Please design the plate that ties a welding robot's column to a concrete floor. All positions are from the column's axis.

- The column is a 480 mm tube with a 12 mm wall, welded on top.
- Six upright gussets, 20 mm thick, are welded on at 0°, 60° and so on. Their soles run from 255 to 430 mm out.
- Dealers fix it with bonded M20 anchors, whose nuts need a socket.
- An M20 jack screw with a lock nut levels the column. It belongs on the boom's side, at 270°, outside the tube.

The plate carries 14 kN of weight, and 8 kNm of overturning from any direction. It may cover a circle of 1 m. It stands indoors among spatter and dust. We need 200 a year.

The gussets end 430 mm out, so a 900 mm disc leaves 20 mm for the weld round their ends and stays inside the 1 m circle.

Twelve anchors sit on an 800 mm circle. The first is at 15°, so every anchor is 15° or more from a gusset: 400 × sin 15° − 10 = 93 mm to its face, enough for a socket. The worst anchor sees 4 × 8,000 / (12 × 0.8) = 3.3 kN, before the weight relieves it. The holes are 22 mm.

The jack screw's thread goes right through the plate at 330 mm, between tube and anchors and midway between two gussets.

The plate is S235, which welds readily, 80 mm thick and flame-cut. A 300 mm hole in the middle, inside the tube, saves 44 kg. Holes are drilled in a jig, edges are broken for the paint, and the foot is painted with the column.

The model, in build123d:

```python
"""Column foot."""

import math
from collections import namedtuple
from build123d import *

Bolts = namedtuple("Bolts", "axis way at points size length grip kind", defaults=["ISO4762"])
Holes = namedtuple("Holes", "kind axis way mouth points d depth through cored jig", defaults=[False, 0, False])
FINE_PITCH = {14: 1, 22: 1.5, 25: 1.5, 36: 1.5}
PITCH = {3: 0.5, 4: 0.7, 5: 0.8, 6: 1, 8: 1.25, 10: 1.5, 12: 1.75, 16: 2, 20: 2.5, **FINE_PITCH}
TAP_DRILL = {3: 2.5, 4: 3.3, 5: 4.2, 6: 5, 8: 6.8, 10: 8.5, 12: 10.2, 16: 14, 20: 17.5, 22: 20.5, 36: 34.5}
CLEARANCE = {3: 3.4, 4: 4.5, 5: 5.5, 6: 6.6, 8: 9, 12: 13.5, 16: 18, 20: 22}
LEAD_IN = 0.5


def polar(radius, angle, centre=(0, 0)):
    return centre[0] + radius * math.cos(math.radians(angle)), centre[1] + radius * math.sin(math.radians(angle))


def ring(count, diameter, first=0, centre=(0, 0)):
    return [polar(diameter / 2, first + 360 * k / count, centre) for k in range(count)]


def disc(diameter, centre=(0, 0)):
    return [(*centre, diameter / 2)]


def tapped(b, through=0):
    """The threads under a set of screws; through: the thickness, where they pass it."""
    return Holes("tap", b.axis, b.way, b.at, b.points, b.size, through or math.ceil(b.length - b.grip + 1.5 * PITCH[b.size]), bool(through))


def cleared(b, thick=0, from_heads=False):
    """The clearance holes of a set of screws."""
    thick = thick or b.grip
    return Holes("drill", b.axis, b.way if from_heads else -b.way, b.at + b.way * thick * from_heads, b.points, CLEARANCE[b.size], thick, True)


def bearing_to(a, b):
    return math.degrees(math.atan2(b[1] - a[1], b[0] - a[0]))


O = (0, 0)
FLOOR = Location()
COLUMN_FOOT_D = 900
COLUMN_FOOT = 80
COLUMN_HOLE = 300
ANCHORS = Bolts("Z", 1, 0, ring(12, 800, 15), 20, 110, COLUMN_FOOT)  # 110 is what stands above the floor; they are bonded 170 deep
JACK_SCREW = Bolts("Z", 1, COLUMN_FOOT, [(0, -330)], 20, 260, 180, "ISO4017")
CUT = Mode.SUBTRACT


def spot(axis, point, level):
    u, v = point
    return Vector({"X": (level, u, v), "Y": (u, level, v), "Z": (u, v, level)}[axis])


def along(axis, way=1, point=O, level=0, turn=0):
    """The place of a piece whose z runs along an axis, and whose x is turned that far from the first direction across it."""
    return Plane(spot(axis, point, level), spot(axis, polar(1, turn), 0), spot(axis, O, way)).location


def sketch(axis, level, circles, grow=0):
    """The face inside an outline that runs round these circles, moved outward by grow."""
    circles = [(u, v, r + grow) for u, v, r in circles]
    if len(circles) == 1:
        return Face(Wire.make_circle(circles[0][2], Plane(along(axis, 1, circles[0][:2], level, 10))))
    pairs = list(zip(circles, circles[1:] + circles[:1]))
    normals = [bearing_to(a, b) - math.degrees(math.acos((a[2] - b[2]) / math.dist(a[:2], b[:2]))) for a, b in pairs]
    edges = []
    for (a, b), before, after in zip(pairs, normals[-1:] + normals, normals):
        sweep_angle = (after - before) % 360 - 360 * (a[2] < 0)
        if abs(a[2]) > 1e-6:
            edges.append(Edge.make_three_point_arc(*(spot(axis, polar(a[2], before + sweep_angle * k, a), level) for k in (0, 0.5, 1))))
        edges.append(Edge.make_line(*(spot(axis, polar(c[2], after, c), level) for c in (a, b))))
    return Face(Wire(edges))


def prism(axis, circles, start, end, mode=Mode.ADD, grow=0):
    extrude(sketch(axis, start, circles, grow), amount=abs(end - start), dir=spot(axis, O, math.copysign(1, end - start)), mode=mode)


def revolved(points, place=FLOOR):
    """The solid of a (radius, z) outline about the z of a place."""
    return Solid.revolve(Face(Wire.make_polygon([(r, 0, z) for r, z in points])), 360, Axis.Z).moved(place)


def hole_outline(h):
    """The (radius, z) outline of a hole whose mouth is at z = 0. A blind thread or reamed hole is drilled on below its end; in a jig, the reamer goes down to the twist drill's point."""
    r, floor = h.d / 2, -h.depth
    if h.kind == "countersink":
        return [(0, 0), (r, 0), (0, floor)]
    wall = [(r + LEAD_IN, 0), (r, -LEAD_IN), (r, floor)] if h.kind == "bore" else [(r, 0), (r, floor)]
    if h.jig:
        return [(0, 0), (r, 0), (r, floor - 1), (r - 0.1, floor - 1), (0, floor - 1 - (r - 0.1) * math.tan(math.radians(31)))]
    if h.kind in ("tap", "ream") and not h.through:
        pilot, more = (TAP_DRILL[h.d] / 2, 2 * PITCH[h.d]) if h.kind == "tap" else (r - 0.1, 1)
        return [(0, 0), *wall, (pilot, floor), (pilot, floor - more), (0, floor - more - pilot * math.tan(math.radians(20)))]
    return [(0, 0), *wall, (0, floor)]


def drill(*sets, place=FLOOR):
    for h in sets:
        add([revolved(hole_outline(h), place * along(h.axis, h.way, p, h.mouth, 25)) for p in h.points], mode=CUT)


axis = "Z"
circles = disc(COLUMN_FOOT_D)
start = 0
thick = COLUMN_FOOT
holes = [cleared(ANCHORS), tapped(JACK_SCREW, COLUMN_FOOT)]
windows = [disc(COLUMN_HOLE)]

with BuildPart() as p:
    prism(axis, circles, start, start + thick)
    for window in windows:
        prism(axis, window, start, start + thick, CUT)
    drill(*holes)

result = p.part
```
